Two pivots of a robot's levelling linkage end in open bores that would let wood dust reach the bearings or screws behind. A lid closes each.

- Bore Ø40, nominal to 0.025 mm under; at least 4 mm of free depth.
- The face round the bore is about Ø56 and flat.
- It carries no load, but must stay put while the arm swings at up to 12 m/s².
- Service staff must be able to take it off without damaging the painted casting.
- 300 a year.

The cap carries no load, so it holds by its own fit and needs no screws. A spigot of Ø40.05 gives 0.05 to 0.075 mm of interference in the bore. It is 3 mm long, so it stays clear of what lies 4 mm down, and a small chamfer starts it straight.

The flange is Ø56 and 4 mm thick, which covers the face to its edge. Under its rim runs a rebate 2 mm wide and 1.2 high. Two levers fit there and lift the cap evenly, so nobody has to drive a chisel into the joint.

Aluminium bar is light and turns quickly. The spigot is cut on the bar's end, where it is true to the rim; the outer face follows in soft jaws. The part is then painted with its spigot masked: a coat of 0.05 mm there would add 0.1 mm to the diameter, and more than double the interference.

The model, in build123d:

```python
"""Plain cap."""

import math
from collections import namedtuple
from build123d import *

UP = (0, 0, 1)
FAR = (0, 1, 0)
FRONT = (1, 0, 0)
POINT = 0.3  # a 118 degree drill's point, in diameters
Pivot = namedtuple("Pivot", "bore od width cone cup rollers journal span retainer retainer_t screw spacer shim")
LINK_PIVOT = Pivot(17, 40, 13.25, 12, 11, 14, 25, 4, 25, 5, 6, 24, (17, 24))  # bearings 30203
WRIST_PIVOT = Pivot(25, 52, 16.25, 15, 13, 16, 35, 63.5, 35, 6, 8, 31, (25, 35))  # bearings 30205
CRANK_PIVOT = Pivot(40, 68, 19, 19, 14.5, 22, 50, 7, 48, 8, 10, 48, (40, 50))  # bearings 32008
PRESS = 0.05
SLIP = 0.04
GAUGE = 4  # up to this size, the drill under a blind reamed hole goes 0.5 deeper than the reamer; above it, 1
EYE_R = 28
CAP_T = 4
CAP_SPIGOT = 3
CRANK_CAP = (80, 5)
WRIST_CAP = (64, 3)
CAP_REBATE = (2, 1.2)  # under the rim of a cap, for two levers
CRANK_CAP_SPIGOT = 7.5


def facing(at, way, turn=0):
    """A place whose z points along way."""
    square = FRONT if abs(way[0]) < 1e-6 else FAR if abs(way[1]) < 1e-6 else UP
    return Location(Plane(at, square, way)) * Rot(0, 0, turn)


def bend_points(before, at, after, r):
    """Start, middle and end of the arc of radius r that rounds a corner."""
    a, b = (before - at).normalized(), (after - at).normalized()
    half = math.radians(a.get_angle(b)) / 2
    return at + a * (r / math.tan(half)), at + (a + b).normalized() * (r / math.sin(half) - r), at + b * (r / math.tan(half))


def outline(*points):
    """A face through corners (u, v), or (u, v, radius) where they are rounded."""
    at = [Vector(p[0], p[1]) for p in points]
    bends = [bend_points(at[k - 1], at[k], at[(k + 1) % len(at)], p[2]) if len(p) > 2 and p[2] else (at[k],) for k, p in enumerate(points)]
    edges = []
    for bend, following in zip(bends, bends[1:] + bends[:1]):
        if len(bend) == 3:
            edges.append(Edge.make_three_point_arc(*bend))
        if (following[0] - bend[-1]).length > 1e-6:
            edges.append(Edge.make_line(bend[-1], following[0]))
    face = Face(Wire(edges))
    return face if face.normal_at().Z > 0 else -face


def spun(profile, place=Location(), mode=Mode.ADD):
    """Revolves a profile (radius, z) about a place's z axis."""
    revolve(place * (Plane.XZ * outline(*profile)), Axis.Z.located(place), mode=mode)


def pilot_hole(holes):
    """Diameter and full depth of the drilled hole under a thread or a reamer."""
    if holes.kind == "tap":
        return round(holes.d - holes.pitch + 0.001, 1), holes.depth + (0 if holes.through else 3 * holes.pitch)
    return round(holes.d - 0.2, 1) if holes.d <= 13 else holes.d - 0.5, holes.depth + (0 if holes.through else 1 if holes.d > GAUGE else 0.5)


def cut_holes(groups):
    for holes in groups:
        r, deep, lead = holes.d / 2, holes.depth, holes.lead
        profile = [(0, 0), *([(r + lead, 0), (r, -lead)] if lead else [(r, 0)]), (r, -deep)]
        if holes.kind == "cone":
            profile = [(0, 0), (r, 0), (0, -deep)]
        elif holes.through or holes.kind in ("sink", "bore"):
            profile += [(0, -deep)]
        elif holes.kind == "drill":
            profile += [(0, -deep - POINT * holes.d)]
        else:
            d, full = pilot_hole(holes)
            profile += [(d / 2, -deep), (d / 2, -full), (0, -full - POINT * d)]
        tool = Solid.revolve(Plane.XZ * outline(*profile), 360, Axis.Z)
        with Locations(*[facing(spot, holes.way) for spot in holes.spots]):
            add(tool, mode=Mode.SUBTRACT)


def cap_profile(d, t, seat, hollow=0, rebate=CAP_REBATE, deep=CAP_SPIGOT):
    """A cap whose spigot, below z = 0, enters the seat; a hollow one clears what lies under it."""
    inside = [(0, 0), (hollow / 2, 0), (hollow / 2, -deep)] if hollow else [(0, -deep)]
    rim = [(d / 2 - rebate[0], 0), (d / 2 - rebate[0], rebate[1]), (d / 2, rebate[1])] if rebate else [(d / 2, 0)]
    return [*inside, (seat / 2 - 0.5, -deep), (seat / 2, 0.5 - deep), (seat / 2, 0), *rim, (d / 2, t - t / 5), (d / 2 - t / 5, t), (0, t)]


CAPS = {
    "screwed": cap_profile(2 * EYE_R, CAP_T, LINK_PIVOT.od - 2 * SLIP, rebate=None),
    "plain": cap_profile(2 * EYE_R, CAP_T, LINK_PIVOT.od + PRESS),
    "crank": cap_profile(*CRANK_CAP, CRANK_PIVOT.od - 2 * SLIP, CRANK_PIVOT.retainer + 2, deep=CRANK_CAP_SPIGOT),
    "wrist": cap_profile(*WRIST_CAP, WRIST_PIVOT.od + PRESS, 42),
}
profile = CAPS["plain"]
holes = ()

with BuildPart() as piece:
    spun(profile)
    cut_holes(holes)

result = piece.part
```
